- Carries four lamp ballasts upright in the base of a mobile machine, two on each face.
- Each ballast: 66 mm wide, 246 high, 53 deep, 0.95 kg, 25 W of heat. It stands on a shoulder screw (M3) and is held by one M4 screw 234 mm above. Each must come off with the other three still fixed.
- Datum: floor plate top, and the rack's mounting plane, 120 mm from a fan's axis. The fan is 120 mm square and 25 mm high.
- Floor fixing: three M5 screws from below, 70 mm apart, 18 mm outside the plane.
- Two cross plates tie the rack to an identical one opposite. They lie 190 mm apart, with M4 screws 18 mm inside the plane at heights 147 and 193 mm.
- A thermostat (M4, height 222 mm) and a cable ring (M4, height 250 mm) sit at one end.
- Jolts from door strips. 300 a year.

Four ballasts weigh 3.8 kg, and none may need a nut that hides behind another. I use 3 mm aluminium, laser cut and folded into a channel 190 mm wide and 274 mm high, with a foot turned outward. The aluminium also spreads the ballasts' 100 W.

The ballasts stand at 76 mm pitch, which leaves 10 mm gaps. The two faces are shifted by half a pitch, so the clinch nuts for one face, 7.9 mm across, land in the gaps or just beside the ballasts of the other. Each ballast then has fixings of its own.

The channel's 28 mm legs point toward the fan and take the cross plates, which close two racks into a box. Both legs have the same holes, so one part serves on either side. The inner ballasts end 64 mm from the fan's axis, 4 mm clear of its frame.

CAD program (OpenSCAD, mm):

```openscad
// Ballast rack.

$fn = 96;

CLEAR_4 = 4.5;  // ISO 273 medium
CLINCH_3 = 4.2;  // shank
CLINCH_4 = 5.4;
CLINCH_5 = 6.4;
RACK_T = 3;
RACK_W = 190;
RACK_H = 274;
RACK_D = 28;
RACK_FOOT = 28;
RACK_HOLES = [-70, 0, 70];
RACK_HOLE_OUT = 18;  // all holes in foot and flanges stand so far from the web
BRACE_Z = 170;
BRACE_HOLES = 46;
THERMOSTAT_Z = 222;
CABLE_RING_Z = 250;
BALLAST_HOLES = 234;
BALLAST_PITCH = 76;
BALLAST_SHIFT = -23;
BALLAST_Z = 134;
eps = 0.01;

// A rectangle from the origin, rounded at the origin only.
module one_round(size, r) {
    hull() {
        translate([r, r]) circle(r);
        translate([r, 0]) square([size.x - r, size.y]);
        translate([0, r]) square([size.x, size.y - r]);
    }
}

// A rectangle with its back on x = 0, rounded at both ends of the back.
module back_round(width, depth, r) {
    hull() {
        for (s = [-1, 1])
            translate([-r, s * (width / 2 - r)]) circle(r);
        translate([-depth, -width / 2]) square([depth - r, width]);
    }
}

// A channel's section: its back on x = 0, its legs toward -x.
module channel(width, depth, thickness) {
    difference() {
        back_round(width, depth, 2 * thickness);
        translate([-thickness, 0])
            back_round(width - 2 * thickness, depth - thickness + eps, thickness);
    }
}

// An angle's section: its corner at the origin, its legs toward +x and +y.
module angle_section(size, thickness) {
    difference() {
        one_round(size, 2 * thickness);
        translate([thickness, thickness])
            one_round([size.x - thickness + eps, size.y - thickness + eps], thickness);
    }
}

// A hole through both flanges.
module flange_hole(z, d) {
    translate([-RACK_HOLE_OUT, 0, z])
        rotate([90, 0, 0])
            cylinder(d = d, h = RACK_W + 2 * eps, center = true);
}

// A hole through the web.
module web_hole(y, z, d) {
    translate([-RACK_T - eps, y, z])
        rotate([0, 90, 0])
            cylinder(d = d, h = RACK_T + 2 * eps);
}

difference() {
    union() {
        translate([0, 0, 3 * RACK_T])
            linear_extrude(height = RACK_H - 3 * RACK_T)
                channel(RACK_W, RACK_D, RACK_T);
        rotate([90, 0, 0])
            linear_extrude(height = RACK_W - 6 * RACK_T, center = true)
                translate([-RACK_T, 0])
                    angle_section([RACK_FOOT + RACK_T, 20], RACK_T);
    }

    for (y = RACK_HOLES)
        translate([RACK_HOLE_OUT, y, -eps])
            cylinder(d = CLINCH_5, h = RACK_T + 2 * eps);

    flange_hole(CABLE_RING_Z, CLEAR_4);
    for (s = [-1, 1])
        flange_hole(BRACE_Z + s * BRACE_HOLES / 2, CLINCH_4);
    flange_hole(THERMOSTAT_Z, CLINCH_4);

    // ballasts sit alternately on the front and the back of the web
    for (i = [-1:2]) {
        y = BALLAST_SHIFT + i * BALLAST_PITCH / 2;
        web_hole(y, BALLAST_Z + BALLAST_HOLES / 2, CLINCH_4);
        web_hole(y, BALLAST_Z - BALLAST_HOLES / 2, CLINCH_3);
    }
}
```
